Inside a robot, within reach through its service hatch, lie two greased worms, 35 mm in diameter, that must be kept from cables and from the fingers of anyone reaching in; ten guards a year are needed. The worms run fore and aft, 56 mm to each side of the body's middle, between two cross bars whose outer faces are 52 mm ahead of and behind the centre. The bars are 12 mm thick and 214 mm long, and run between two upright side plates, 107 mm to each side of the middle, which rise nearly 4 mm above them. The bars' tops and that of a central block are level, 5.5 mm above the worms, and the block has two M3 threads on the middle line, 12 mm ahead of and behind the centre.

The bars and block already form a level seat just above the worms, so the guard can be a plain flat plate. I cut it from 1.5 mm 5052 sheet. Over the worms it spans only the space between two bars, and it rests on the block in the middle.

It is 104 mm long, flush with the outer faces of the bars. Its width is 212 mm, which leaves 1 mm to each side plate and still lies on the bars. The worms' outer edges lie 73.5 mm from the middle, so a plate 170 mm wide would cover them by 11.5 mm. That is not enough against fingers: between such a plate and each side plate a slot 22 mm wide and 80 mm long stays open, and a finger put through it reaches the worm.

Two 3.4 mm holes take M3 screws into the block, so the plate comes off when the worms need grease. With the roof off, it is first slid 20 mm forward, clear of the roof's brackets on the body's sides, and then lifted out. Its corners are rounded to 4 mm, so that they do not cut the cables that lie on it.

CAD program (CadQuery, mm):

```python
"""Worm cover. Lies on the bearing bars, to keep cables and fingers that come through the hatch off the greased worms."""

import cadquery as cq

CLEAR = {2.5: 2.7, 3: 3.4, 4: 4.5, 5: 5.5, 6: 6.6}  # clearance holes
BEARING_BAR = (40, 12)
WORM_COVER_W = 212  # ends 1 mm from each side plate, so that no finger passes
WORM_COVER_SCREWS = ((-12, 0), (12, 0))
SKIN_T = 1.5

cover = (
    cq.Workplane("XY")
    .rect(2 * sum(BEARING_BAR), WORM_COVER_W)
    .extrude(SKIN_T)
    .edges("|Z")
    .fillet(4)
    .cut(
        cq.Workplane("XY")
        .pushPoints(WORM_COVER_SCREWS)
        .circle(CLEAR[3] / 2)
        .extrude(SKIN_T)
    )
)

result = cover
```
